Wanted: the piece that ends a door lever's travel at both ends, 42° apart. It turns with the lever's 16 mm brass shank and strikes the brass backplate.

From the shank's axis, lever at rest:
- The shank has two slots, 4 mm wide, straight above and below, open from 4.25 mm radius outward.
- The plate's recess is 38 mm across. Two opposite paths lead out of it to 29 mm radius. Their flat walls lie parallel to lines 21° either side of vertical, 4 mm outside them.
- The recess floor is 5.7 mm from the door. A circlip's near face is 2.7 mm from the door, and a washer between needs 0.5 mm.

Seen from the front, a spring turns the shank anticlockwise against the rest stop, where the lever must sit level. Either stop may see 15 Nm. Life is 100,000 strokes, at 20,000 pieces a year.

The room between floor and washer allows a flat plate 2.5 mm thick, so the cam is blanked from C45 strip. It is hardened against the repeated knocks, tumbled and nickel plated.

Two opposite noses, 8 mm wide and reaching 24 mm radius, meet their walls together. At 15 Nm each carries about 360 N, and the shank gets no side load. The 36 mm disc clears its recess by 1 mm all round.

Two inward tabs enter the slots. They are 3.8 mm wide, about 1.5 times the thickness, which a punch can pierce cleanly. Each bears 1,190 N, a shear of 1,190 / (3.8 x 2.5) = 125 MPa. Their 0.2 mm of play lies all on one side: the other side touches the flank that the spring loads, so the lever rests level. The play shows only at the lower stop, as about 1.5° of extra travel.

The 16.3 mm bore slips over the shank.

The part in FreeCAD (millimetres):

```python
"""Stop cam."""

import FreeCAD as App
import Part
from FreeCAD import Vector

STROKE = 42  # degrees down from level
CAM_D, CAM_T, CAM_R = 36, 2.5, 1
NOSE_W, NOSE_R = 8, 24
TAB_R, TAB_CORNER = 4.3, 0.5
STAMPED_BORE, TAB_PLAY = 16.3, 0.2
SLOT_W = 4

ORIGIN, Z = Vector(0, 0, 0), Vector(0, 0, 1)


def upright_edges(shape):
    return [e for e in shape.Edges if abs(e.tangentAt(e.FirstParameter).z) > 0.99]


# Two noses meet their stops together, and so put no side load on the shank
noses = Part.makeBox(NOSE_W, 2 * NOSE_R, CAM_T, Vector(-NOSE_W / 2, -NOSE_R, 0))
noses = noses.rotated(ORIGIN, Z, STROKE / 2)
cam = Part.makeCylinder(CAM_D / 2, CAM_T).fuse(noses).removeSplitter()
cam = cam.makeFillet(
    CAM_R, [e for e in upright_edges(cam) if abs(e.CenterOfMass.y) > NOSE_W]
)

# Bore, with two tabs for the shank's slots; each lies on the flank that the spring loads, so that the lever rests level
bore = Part.makeCylinder(STAMPED_BORE / 2, CAM_T)
tab = Part.makeBox(
    SLOT_W - TAB_PLAY,
    STAMPED_BORE / 2 - TAB_R + 1,  # 1 mm into the rim
    CAM_T,
    Vector(TAB_PLAY - SLOT_W / 2, TAB_R, 0),
)
cam = cam.cut(bore).multiFuse([tab, tab.rotated(ORIGIN, Z, 180)]).removeSplitter()
tab_corners = sorted(upright_edges(cam), key=lambda e: e.CenterOfMass.Length)[:4]
cam = cam.makeFillet(TAB_CORNER, tab_corners)

result = cam
Part.show(result)
```
